A robot's wrist swings on a reducer at one side and on this part at the other, and a drive shaft runs through its middle. The wrist's seat face is the datum. It has a 37 mm bore with a tapered mouth, six M3 threads on a 46 mm circle and a 55 mm recess around them; a gear turns 10 mm inside the face.

Outside, a ball bearing of 30 × 42 × 7 mm starts 13 mm from the datum and carries up to 600 N. The 8 mm shaft needs two bearings of 8 × 16 × 5 mm, spread as far as possible, and a 10 × 18 × 4 mm lip seal toward the gear, where the shaft has a 10 mm collar. Grease must not get past the bore either. The whole may end 22 mm outside the face. Please plan for 1,000 a year.

All the seats share one axis, which makes this a turned part. C45 holds the tight fits and costs little.

A 9 mm spigot enters the wrist and stays 1 mm off the gear. Its groove, 2.6 mm wide and 1.6 mm deep, holds a 2 mm O-ring 3.5 mm behind the flange, so the ring goes in with the part and is squeezed by 0.4 mm. The flange is 53 mm across and 5 mm thick.

Outside, a 33 mm shoulder sets the large bearing on a 29.98 mm seat. With 600 N acting 11.5 mm from the flange, the stress at the shoulder's section is about 6,900/3,440 = 2 MPa, so the bearings decide the sizes, not strength.

The small bearings sit at both ends of the bore, 21.5 mm apart between their middles, with a 13 mm waist between them. The seal lies in an 18 mm seat at the inner mouth.

The part in FreeCAD (millimetres):

```python
"""Wrist journal. z = 0 is its inner end, by the gear; the wrist's seat face lies at z = 9, and +z points out of the wrist."""

import math
import FreeCAD as App
import Part
from FreeCAD import Vector

LEAD = 0.5  # lead-in of seats, spigots and shaft ends
PLAY = 0.04
SNUG, SLIP = 0.01, 0.02  # one ring of each bearing is pressed or clamped, the other slides


def polar(r, angle):
    return r * math.cos(math.radians(angle)), r * math.sin(math.radians(angle))


def ring(circle, count, start=0):
    return [polar(circle / 2, start + 360 * k / count) for k in range(count)]


def spun(points):
    """A solid of revolution about z, from (radius, z)."""
    outline = Part.makePolygon([Vector(r, 0, z) for r, z in points + points[:1]])
    return Part.Face(outline).revolve(Vector(0, 0, 0), Vector(0, 0, 1), 360)


def stepped(steps, edge, inward=1):
    """(radius, z) along a stepped shaft, or a bore (inward = -1), with every outer corner chamfered."""
    points = []
    for k, (d, top) in enumerate(steps):
        r, low = d / 2, steps[k - 1][1] if k else 0
        drops = [inward * (r - steps[j][0] / 2) if 0 <= j < len(steps) else r for j in (k - 1, k + 1)]
        first, last = (drop > edge for drop in drops)
        points += [(r - inward * edge, low), (r, low + edge)] if first else [(r, low)]
        points += [(r, top - edge), (r - inward * edge, top)] if last else [(r, top)]
    # where two steps meet without a chamfer between them, their points still differ in radius
    return points


UNIT_THICK = 5
GROOVE_DEEP = 1.6
GROOVE_WIDE = 2.6
SPIGOT_GROOVE = 3.5  # from the flange to the middle of the O-ring


def spigot_groove(bore, z):
    """The groove round a spigot whose O-ring seals in this bore."""
    base = Vector(0, 0, z - GROOVE_WIDE / 2)
    outer = Part.makeCylinder(bore / 2, GROOVE_WIDE, base)
    return outer.cut(Part.makeCylinder(bore / 2 - GROOVE_DEEP, GROOVE_WIDE, base))


FORK_SEAT = 47
JOURNAL_SEAT = 30
JOURNAL_PILOT = 37
MITRE_BACK = 20
JOURNAL_FROM = MITRE_BACK + 1
JOURNAL_LONG = FORK_SEAT + UNIT_THICK - JOURNAL_FROM
CROSS_SEAL, CROSS_BEARING_AT = (10, 18, 4), 4.5  # a lip seal keeps the mitre gears' grease from the bearings and the belt

# steps (diameter, up to z) from z = 0
outside = [(JOURNAL_PILOT - PLAY, JOURNAL_SEAT - JOURNAL_FROM), (53, 14), (33, JOURNAL_LONG - 9), (30 - SLIP, JOURNAL_LONG)]
inside = [(CROSS_SEAL[1], CROSS_SEAL[2]), (16 - SNUG, CROSS_BEARING_AT + 5), (13, JOURNAL_LONG - 5), (16 - SNUG, JOURNAL_LONG)]

# flange screws
JOURNAL_HOLES = [Part.makeCylinder(3.4 / 2, 5 + 0.4, Vector(x, y, 14 - 5 - 0.2)) for x, y in ring(46, 6, 30)]
JOURNAL_GROOVE = spigot_groove(JOURNAL_PILOT, JOURNAL_SEAT - JOURNAL_FROM - SPIGOT_GROOVE)

journal = spun(stepped(outside, LEAD) + stepped(inside, LEAD, -1)[::-1])
result = journal.cut([JOURNAL_GROOVE] + JOURNAL_HOLES)
Part.show(result)
```
